Design the outdoor half of a 1 kV bushing for a transformer cover. A copper stem with an M20 thread runs through it and carries 577 A.

Take the cover's top as zero. The cover is 7.9 mm thick and has a 45 mm hole. On it lies a gasket, 44 to 60 mm across, 2.4 mm high when squeezed. Underneath, a second insulator has a recess 45 mm across, open from -10 down to its floor at -24 mm; the two halves should overlap there, so that no straight gap leads from stem to cover. On top, a rubber seal under a 35 mm metal cap sits at 60 mm.

A nut on the stem clamps everything together. The leads inside are flexible and add no load. Rain must not make a continuous wet path from cap to cover. The neighbours stand 150 mm away. With four per transformer we need 1600 a year.

The part is round throughout, so it is turned from leather-hard porcelain, glazed and fired. Porcelain takes the nut's steady squeeze and the weather without creeping.

A spigot of 42 mm goes through the cover and down to -20 mm. It overlaps the lower insulator by 10 mm and stays 4 mm off its floor, so the nut's force goes through the gasket and not through the spigot's end.

The foot is 62 mm across. Its lower edge is rounded to 1 mm, which leaves a flat of 60, just the gasket's width.

One shed, 66 mm across its rounded rim, stands 43 mm up. It reaches 11.6 mm out from the waist, and its flat underside breaks the film of rain. Neighbouring sheds are still 84 mm apart.

The bore is 22 mm for the 20 mm stem. Fired sizes scatter: 3 % large, the spigot measures 43.3 and still enters the 45 mm hole; 3 % small, the bore is 21.3 and still passes the stem.

The lower insulator sets the spigot's size. That one is porcelain too, and 3 % small its recess is 43.7 mm: the largest spigot still enters it, with 0.4 mm to spare. A spigot of 43 mm would fill the cover's hole better, but 3 % large it would be 0.6 mm too thick for that recess.

CAD program (CadQuery, mm):

```python
"""LV porcelain."""

import cadquery as cq

SEAL_FIT = 2.4
LV_FOOT_R, LV_FOOT_TOP, LV_BODY_R, LV_WAIST_R, LV_SHED_R, LV_SHED_Z, LV_CROWN_R, LV_TOP = 31, 15, 26.5, 21.5, 35, 43, 23, 60
LV_BORE_R = 11
LV_SPIGOT_R = 21  # fired 3% large, it still enters a lower insulator fired 3% small
LV_SPIGOT_Z = -20


def outline(corners):
    """A closed sketch through corners: (u, v) or rounded (u, v, radius)."""
    points = [c[:2] for c in corners]
    sketch = cq.Sketch().polygon(points + points[:1])
    for u, v, radius in (c for c in corners if len(c) > 2):
        sketch = sketch.reset().vertices(cq.selectors.NearestToPointSelector((u, v, 0))).fillet(radius)
    return sketch.reset()


corners = [(LV_BORE_R, LV_SPIGOT_Z), (LV_SPIGOT_R, LV_SPIGOT_Z, 2), (LV_SPIGOT_R, SEAL_FIT), (LV_FOOT_R, SEAL_FIT, 1), (LV_FOOT_R, LV_FOOT_TOP, 3), (LV_BODY_R, LV_FOOT_TOP + 2, 2),
           (LV_WAIST_R, LV_SHED_Z, 3), (LV_SHED_R, LV_SHED_Z, 2), (LV_CROWN_R, LV_TOP, 4), (LV_BORE_R, LV_TOP)]

result = cq.Workplane("XZ").placeSketch(outline(corners)).revolve(360, (0, 0, 0), (0, 1, 0))
```
